Background: a robot arm stands on a steel column. A machined plate under the arm is shimmed level on the column's welded top, which is this part.

Requirements, from the column's axis:

- It closes a square steel tube, 180 mm wide with 5 mm walls, and is joined to it permanently.
- The machined plate above measures 290 × 275 mm, with a 120 mm bore for the arm's cables and air tube. Eight M10 × 30 screws come down through its 12 mm holes at (±118, ±35) and (±35, ±118) mm. They have 14 mm of grip above this part, 1 mm of it shims.
- A brake stop bends the joint with 2,560 N m.
- Nuts can't be held from below after assembly.
- Surrounding sheet metal leaves x = ±218 mm and y = −143 to +163 mm.
- 12 a year, indoors.

Screws from above with no hand below call for threads in the plate. It is laser-cut from S235 and tapped in a jig before welding, while it is flat. The weld may then pull the holes a little; the 12 mm holes above allow for that, and the shims take up the warp.

The outline and 120 mm bore follow the machined plate. All eight screws lie outside the tube's wall, so their ends can stand out 4 mm below.

The outermost screws carry 2,560,000 × 118 / 60,600 = 5.0 kN each. They pull 28 mm outside the tube, which bends a 70 mm strip of 12 mm plate to 5,000 × 28 / 1,680 = 83 MPa. Twelve millimetres also gives the M10 thread 1.2 diameters.

The model, in CadQuery:

```python
"""Column head."""

import cadquery as cq

END_PLATE = (290, 275)
COLUMN_BORE = 120
COLUMN_HEAD_T = 12
ARM_PLATE_M = 10
ARM_PLATE_SCREWS = (236, 70)


def corners(size, at=(0, 0)):
    return [(at[0] + x * size[0] / 2, at[1] + y * size[1] / 2) for x in (-1, 1) for y in (-1, 1)]


def arm_plate_screws():
    return corners(ARM_PLATE_SCREWS) + corners(ARM_PLATE_SCREWS[::-1])


result = (
    cq.Workplane("XY")
    .box(*END_PLATE, COLUMN_HEAD_T, centered=(True, True, False))
    .edges("|Z")
    .fillet(15)
    .faces(">Z")
    .workplane(origin=(0, 0, 0))
    .hole(COLUMN_BORE)
    .faces(">Z")
    .workplane(origin=(0, 0, 0))
    .pushPoints(arm_plate_screws())
    .hole(ARM_PLATE_M)
)
```
